The shin pads of a standing lift slide fore and aft on two parallel rods, and a spring pin locks each rod. Design the rod.

- Datum: the lock pin's axis. The pin is 5 mm in diameter and drops in from above.
- The rod runs in plain plastic bushes for a 20 mm rod. Their outer ends lie 56 mm behind the pin and 185 mm ahead of it.
- Six locked positions, 30 mm apart.
- A steel head is fixed to the rod's front end. It touches the front bush in the innermost position.
- In the outermost position, an M4 cross screw with a 7 mm head touches the rear bush.
- Both shins together push back with 800 N, and one pin may take it all.
- The rod is touched, wiped with disinfectant and slid daily.
- Two per lift, 800 a year.

Paint would wear off in the bushes and plating can be scratched, so the rod is bare polished stainless 304. A tube of 20 mm with a 2 mm wall is enough: 800 N from a 5 mm pin on one wall gives 800 / (5 × 2) = 80 MPa.

All positions follow from the front end. In the innermost position that end is level with the front bush, so the first index hole lies 185 mm behind it. Five more follow at 30 mm, the last at 335 mm. They are 6 mm holes through the upper wall only, with 1 mm of play so that both rods' pins drop in together.

The stop screw's 4.2 mm hole goes through both walls at 394.5 mm, which puts the front of its 7 mm head 56 mm behind the last index hole. The rod ends 8.5 mm further on, 403 mm long in all, and still passes right through the rear bush when fully out.

CAD program (build123d, mm):

```python
"""Knee rod, drawn 90 mm out from its innermost position: x forward, z up, the lock pin's axis at x = -58."""

from build123d import *

BASE = (Align.CENTER, Align.CENTER, Align.MIN)
BEAM_X = -58
GUIDE_X0 = -114
GUIDE_X1 = 127
ROD_D, ROD_WALL, ROD_X0 = 20, 2, -186
REACH_STEP, REACH_STEPS = 30, range(-3, 3)
INDEX_HOLE = 6
STOP_HOLE = 4.2
ROD_X1 = GUIDE_X1 - REACH_STEP * REACH_STEPS[0]
STOP_X = GUIDE_X0 - REACH_STEP * REACH_STEPS[-1] - 3.5


def ring(d, bore=0):
    return Face(Wire.make_circle(d / 2), [Wire.make_circle(bore / 2)] if bore else [])


INDEX_X = [BEAM_X - k * REACH_STEP for k in REACH_STEPS]

with BuildPart() as rod:
    extrude(Plane.YZ.offset(ROD_X0) * ring(ROD_D, ROD_D - 2 * ROD_WALL), ROD_X1 - ROD_X0)
    with Locations(*[(x, 0) for x in INDEX_X]):
        Cylinder(INDEX_HOLE / 2, ROD_D, align=BASE, mode=Mode.SUBTRACT)
    with Locations((STOP_X, 0)):
        Hole(STOP_HOLE / 2)

result = rod.part
```
